- Right front corner cover of a drone's battery bay; it lets in cooling air. Distances in mm: out from the centreline, forward from the middle, height above the floor.
- Outer faces continue the neighbours': upright at 545 forward, leaning in by 38 degrees below height 275, with a 45-degree corner. A groove, 2 wide and 0.6 deep, runs along them at height 355.
- It meets a console at 96 out, and a side cover at 375 out, 507 forward.
- Deck sheet at height 420, screws at (125, 530) and (344, 514). Floor sheet at 186, screws at (125, 461) and (268, 461).
- A deck rail with a 17.6 square bore ends at 470 forward, centred 255 out at height 410; it may carry the cover. A load cell stands in its bore and reaches to 453 forward.
- Panel fittings: 22 mm thread at 126 out, heights 389 and 326; 10 mm at 116 out, height 286.
- One 60 mm fan behind it, open area 1,800 mm².
- Rain. 40 a year.

Forty a year of a handed shell with recesses, posts and a leaning face suits nylon powder printing: no tool, and undercuts are free. It is PA12, painted, with a 1.4 mm wall, 0.8 mm under the groove.

A wall that thin is floppy at its cut edges, so flanges turn 9 mm inward along them. Four 9 mm posts take the deck and floor screws. A tee-shaped plug, 17.2 mm wide, reaches 15 mm into the deck rail, so the rail holds up the front of the shell as well as the screws do.

Air enters through four slots of 16 x 94 mm in a recess 5 mm deep. Together they open 5,800 mm², about three times the fan's area. Above them is a second recess with a field of 23 blind diamonds and one blind oval of 22 x 32 mm. The fittings get holes of 22.5 and 10.2 mm.

With nothing behind the slots, drops would blow straight through them in forward flight, at the fan and the battery's wiring. So a plate stands 15 mm behind them, bent like the wall. It is 126 mm wide, 10 mm more than the slots on each side, and 114 mm high under the roof that joins it to the wall; it is open at the sides and below. The sides alone pass 2 x 114 x 15 = 3,420 mm², nearly twice the fan's area. Hung from its top edge alone, so thin a plate would shake, so a rib ties its middle to the wall between the slots. What it catches drips to the foot of the leaning face where, with the nose down in forward flight, two 6 mm holes let it out. The diamonds and the oval aren't needed for air, and a 1 mm skin closes them from behind.

CAD program (build123d, mm):

```python
"""Front shell right. Out is -x, forward is -y and height is z; it is drawn on the +x side and mirrored at the end."""

import functools
import math
from build123d import *

DECK_RAIL = (20, 20, 1.2)
DECK_Z = 420
MODULE_X, MODULE_Y, MODULE_BOTTOM, MODULE_WALL, KEEL_Z, KEEL_LEAN, SEAM_Z = 375, 545, 186, 1.4, 275, 38, 355
MODULE_RIM = 22
SEAM_FLANGE = 9
MODULE_FACETS = ((-90, MODULE_Y, 0, 0), (-45, 624, 0, 0), (0, MODULE_X, 0, 0),
                 (-90, MODULE_Y, KEEL_Z, -KEEL_LEAN), (-45, 624, KEEL_Z, -KEEL_LEAN), (0, MODULE_X, KEEL_Z, -KEEL_LEAN))
FRONT_HALF = 96
SIDE_HALF = 170
SWITCH_AT = (126, 389)
SERVICE_AT = (126, 326)
PILOT_AT = (116, 286)
DECK_SCREWS = {"front": ((125, -530), (344, -514)), "rear": ((125, 530), (344, 514)), "flank": ((360, -200), (360, -480)),
               "console": ((-60, -506), (60, -506)), "side": ((360, -152), (360, 152))}
FLOOR_SCREWS = {"front": ((125, -461), (268, -461)), "rear": ((20, 461), (268, 461)), "flank": ((291, -200), (291, -440)),
                "console": ((-70, -461), (70, -461)), "side": ((291, -125), (291, 125))}
CASE_X = 175
CELL_X = 80
CELL_Y = 445
HOLE_22 = 22.5
HOLE_10 = 10.2
PILOT = {2.9: 2.2, 3.5: 2.7, 4.2: 3.3, 4.8: 3.8}
CUT, KEEP = Mode.SUBTRACT, Mode.INTERSECT
TOP = Plane.XY
FRONT = Plane.XZ
ORIGIN = ((0, 0),)


def sin(degrees):
    return math.sin(math.radians(degrees))


def cos(degrees):
    return math.cos(math.radians(degrees))


def tan(degrees):
    return math.tan(math.radians(degrees))


def outline(points):
    """A polygon; a third number rounds that corner."""
    area = sum(a[0] * b[1] - a[1] * b[0] for a, b in zip(points, [*points[1:], points[0]]))
    with BuildSketch() as sketch:
        Polygon(*[p[:2] for p in (points if area > 0 else points[::-1])], align=None)
        for x, y, radius in (p for p in points if len(p) == 3):
            fillet(sketch.vertices().sort_by_distance((x, y, 0))[0], radius)
    return sketch.sketch


def both_sides(points):
    """The points of a right half, followed by their mirror images."""
    return [*points, *[(-p[0], *p[1:]) for p in reversed(points)]]


def circles(d, at=ORIGIN):
    with BuildSketch() as sketch:
        with Locations(*at):
            Circle(d / 2)
    return sketch.sketch


def rects(w, h, at=ORIGIN, r=0, turn=0):
    with BuildSketch() as sketch:
        with Locations(*at):
            if 2 * r >= min(w, h):
                SlotOverall(max(w, h), min(w, h), rotation=turn + 90 * (h > w))
            elif r:
                RectangleRounded(w, h, r, rotation=turn)
            else:
                Rectangle(w, h, rotation=turn)
    return sketch.sketch


def span(x, y, r=0):
    return rects(x[1] - x[0], y[1] - y[0], [(sum(x) / 2, sum(y) / 2)], r)


def combined(*sketches, less=()):
    with BuildSketch() as sketch:
        for one in sketches:
            add(one)
        for one in less:
            add(one, mode=CUT)
    return sketch.sketch


def pad(sketch, plane, start, end, mode=Mode.ADD):
    """Extrudes a sketch between two offsets of a plane."""
    return extrude(plane.offset(start) * sketch, amount=end - start, dir=plane.z_dir, mode=mode)


def block(x, y, z, mode=Mode.ADD):
    return pad(rects(abs(x[1] - x[0]), abs(y[1] - y[0]), [(sum(x) / 2, sum(y) / 2)]), TOP, *z, mode)


def facet(heading, reach, z, lean):
    """The plane of a facet; its x runs level, its y uphill."""
    return Plane((reach * cos(heading), reach * sin(heading), z), x_dir=(-sin(heading), cos(heading), 0),
                 z_dir=(cos(heading) * cos(lean), sin(heading) * cos(lean), sin(lean)))


@functools.cache
def faceted(facets, bottom, top, inset=0, radius=0, both_ends=True):
    """A convex body bounded by facets and their mirror images, with rounded edges."""
    depth = inset + radius
    with BuildPart() as body:
        block((-700, 700), (-700, 700), (bottom + depth, top - depth))
        for heading, reach, z, lean in facets:
            headings = [heading, 180 - heading] + [-heading, 180 + heading] * both_ends
            for one in sorted({h % 360 for h in headings}):
                split(bisect_by=facet(one, reach, z, lean).offset(-depth), keep=Keep.BOTTOM)
        if radius:
            offset(amount=radius, kind=Kind.ARC)
    return body.part


def module_skin(inset=0, radius=0):
    return faceted(MODULE_FACETS, MODULE_BOTTOM, DECK_Z, inset, radius)


def module_plan(x, y, corner):
    return outline(both_sides([(x - corner, -y, 8), (x, corner - y, 8), (x, y - corner, 8), (x - corner, y, 8)]))


KEEL_IN = (KEEL_Z - MODULE_BOTTOM) * tan(KEEL_LEAN)


def module_openings():
    pad(module_plan(MODULE_X - MODULE_RIM, MODULE_Y - MODULE_RIM, 28), TOP, DECK_Z - 2 * SEAM_FLANGE, DECK_Z, CUT)
    pad(rects(2 * (MODULE_X - KEEL_IN - MODULE_RIM), 2 * (MODULE_Y - KEEL_IN - MODULE_RIM)), TOP, MODULE_BOTTOM, MODULE_BOTTOM + 2 * SEAM_FLANGE, CUT)


@functools.cache
def module_shell():
    with BuildPart() as seam:
        block((-400, 400), (-600, 600), (SEAM_Z - 1, SEAM_Z + 1))
        add(module_skin(0.6), mode=CUT)
    with BuildPart() as part:
        add(module_skin(0, 8))
        add(module_skin(MODULE_WALL, 8 - MODULE_WALL), mode=CUT)
        add(seam.part, mode=CUT)
        module_openings()
    return part.part


@functools.cache
def module_lining():
    with BuildPart() as part:
        add(module_skin(1, 7))
        add(module_skin(SEAM_FLANGE), mode=CUT)
        module_openings()
    return part.part


def seam_flanges(plan):
    """Stiffen a shell's cut edges."""
    with BuildPart() as flanges:
        add(module_lining())
        pad(combined(plan, less=[offset(plan, -MODULE_WALL, kind=Kind.INTERSECTION, mode=Mode.PRIVATE)]), TOP, MODULE_BOTTOM, DECK_Z, KEEP)
    add(flanges.part)


def flank_plan(end, grow):
    """A flank meets the end shell on the mitre of the corner."""
    corner = MODULE_FACETS[1][1] * math.sqrt(2) - MODULE_X
    inner, outer = MODULE_X - KEEL_IN - MODULE_RIM - grow, MODULE_X + 5
    return outline([(inner, end * (SIDE_HALF - grow)), (outer, end * (SIDE_HALF - grow)),
                    *[(x, end * (corner + (x - MODULE_X) * tan(22.5) + grow)) for x in (outer, inner)]])


def module_piece(name, plan):
    add(module_shell())
    pad(plan, TOP, MODULE_BOTTOM, DECK_Z, KEEP)
    if name in ("front", "rear", "flank"):
        seam_flanges(plan)
    for screws, start, way in ((DECK_SCREWS[name], DECK_Z, -1), (FLOOR_SCREWS[name], MODULE_BOTTOM, 1)):
        pad(circles(9, screws), TOP, start, start + way * 11)
        pad(circles(PILOT[3.5], screws), TOP, start, start + way * 11, CUT)


def module_recess(sketch, plane, near, depth):
    """A pocket that follows the skin, seen along a plane's normal from the offset near outward."""
    with BuildPart() as backing:
        pad(offset(sketch, MODULE_WALL, mode=Mode.PRIVATE), plane, near, 600)
        add(module_skin(1), mode=KEEP)
        add(module_skin(depth + MODULE_WALL), mode=CUT)
    with BuildPart() as pocket:
        pad(sketch, plane, near, 600)
        add(module_skin(depth), mode=CUT)
    add(backing.part)
    add(pocket.part, mode=CUT)


def rail_plug(end):
    """A tee that enters the end of a deck rail and carries the shell."""
    x, z, w = CASE_X + CELL_X, DECK_Z - DECK_RAIL[1] / 2, DECK_RAIL[0] - 2 * DECK_RAIL[2] - 0.4
    pad(combined(rects(3, w, [(x, z)]), rects(w, 2, [(x, z + w / 2 - 1)])), FRONT, *sorted((-end * (CELL_Y + 10), -end * (MODULE_Y - 9))))
    block((x - w / 2, x + w / 2), (end * (MODULE_Y - MODULE_RIM - 10), end * (MODULE_Y - 9)), (z + w / 2, DECK_Z))


def front_layer(sketch, near, far):
    """A layer that follows the front face, between two depths under its skin."""
    with BuildPart() as layer:
        pad(sketch, FRONT, 450, 600)
        for depth, mode in ((near, KEEP), (far, CUT)):
            add(faceted(MODULE_FACETS[::3], MODULE_BOTTOM, DECK_Z, depth), mode=mode)
    add(layer.part)


def slot_baffle():
    """It stops the drops that blow through the slots; air leaves it at the sides and below."""
    t, roof = MODULE_WALL, 325
    near = 5 + t + 15  # 15 behind the wall of the slots' recess
    front_layer(combined(span((177, 303), (roof, roof + t)), span((240 - t / 2, 240 + t / 2), (216, roof + t))), 5 + t / 2, near + t / 2)  # roof and rib
    front_layer(span((177, 303), (211, roof + t)), near, near + t)


def front_shell(port):
    with BuildPart() as part:
        module_piece("front", combined(span((FRONT_HALF + 0.15, MODULE_X), (-MODULE_Y - 5, -400)), less=[flank_plan(-1, 0.15)]))
        module_recess(rects(132, 48, [(242, 389)], 6), FRONT, 450, 4)
        module_recess(rects(138, 112, [(240, 270)], 8), FRONT, 450, 5)
        mesh = [(186 + 16 * column + 8 * (row % 2), 373 + 8 * row) for row in range(5) for column in range((5 if port else 8) - row % 2)]
        with BuildSketch() as diamonds:
            with Locations(*mesh):
                Polygon((-6, 0), (0, -5.4), (6, 0), (0, 5.4), align=None)
        back = MODULE_Y - 4 - MODULE_WALL
        pad(rects(132, 48, [(242, 389)], 6), FRONT, back - 1, back + 0.5)  # skin that closes the diamonds and the oval
        pad(diamonds.sketch, FRONT, back, MODULE_Y, CUT)
        if port:
            pad(rects(22, 32, [(282, 389)], 22), FRONT, back, MODULE_Y, CUT)
        pad(rects(16, 94, [(x, 270) for x in range(195, 300, 30)], 16), FRONT, 480, MODULE_Y, CUT)
        slot_baffle()
        pad(circles(6, [(x, KEEL_IN + 2 - MODULE_Y) for x in (210, 270)]), TOP, MODULE_BOTTOM, MODULE_BOTTOM + 8, CUT)  # drains
        pad(combined(circles(HOLE_22, [SWITCH_AT, SERVICE_AT]), circles(HOLE_10, [PILOT_AT])), FRONT, 530, MODULE_Y, CUT)
        rail_plug(-1)
    return part.part


part = front_shell(True)

with BuildPart() as other:
    add(mirror(part, Plane.YZ, mode=Mode.PRIVATE))

result = other.part
```
